A threaded end is needed for the aluminium tube of an isolator leg, so that a screw can set the leg's length. Datum: the tube's end face.

- Tube: 12 mm bore, Ø15.5 outside at the end. The part is bonded in and should not stand out beyond the tube's diameter.
- Adjusting screw: M8 × 1.25, passing right through. In its normal position it reaches 9 mm below the datum; for service it goes 7.5 mm deeper.
- An M8 lock nut is tightened on the part's outer face with 6 N m. The part must be held by an ordinary spanner meanwhile, so that the bond is not twisted.
- Loads along the leg: 1.9 kN push in the worst knock, 390 N pull.
- Dry laboratory air.
- 12 a year are wanted.

Push and pull take different paths here. In a push the head's shoulder rests on the tube's end: a 13 mm hexagon over a 12 mm bore leaves 33 mm² of contact, or 57 MPa at 1.9 kN. In a pull the bond works. A spigot of Ø11.9 × 12 mm gives 434 mm² above its chamfer and a shear of 0.90 MPa.

The hexagon also takes the spanner that resists the lock nut's 6 N m. At 13 mm across flats its corners measure 15 mm, inside the tube's 15.5 mm. The head is 5.5 mm high.

The M8 thread runs through all 17.5 mm, so the screw can pass on into the tube for service. In the normal position 14.5 mm of it is engaged, ample in 6061. Around the thread the spigot keeps a wall of 1.95 mm. The spigot and thread are turned in one setting and the flats milled.

The part in FreeCAD (millimetres):

```python
"""Tube plug."""

import math

import FreeCAD as App
import Part
from FreeCAD import Vector

EDGE = 0.4  # chamfer on turned edges
GLUE = 0.1  # play of a bonded seat
TUBE_BORE = 12
HEX_AF = 13
PLUG_HEAD_H = 5.5
PLUG_SPIGOT_L = 12
ADJUSTER_D = 8


spigot = TUBE_BORE - GLUE

corner_r = HEX_AF / 2 / math.cos(math.radians(30))
points = [Vector(corner_r * math.cos(math.radians(60 * i)),
                 corner_r * math.sin(math.radians(60 * i)), 0) for i in range(6)]
head = Part.Face(Part.makePolygon(points + points[:1])).extrude(Vector(0, 0, PLUG_HEAD_H))

shank = Part.makeCylinder(spigot / 2, PLUG_SPIGOT_L, Vector(0, 0, -PLUG_SPIGOT_L))
rim = [e for e in shank.Edges if abs(e.CenterOfMass.z + PLUG_SPIGOT_L) < 1e-3]
shank = shank.makeChamfer(EDGE, rim)

bore = Part.makeCylinder(ADJUSTER_D / 2, PLUG_SPIGOT_L + PLUG_HEAD_H + 2,
                         Vector(0, 0, -PLUG_SPIGOT_L - 1))
plug = head.fuse(shank).removeSplitter().cut(bore)

result = plug
Part.show(result)
```
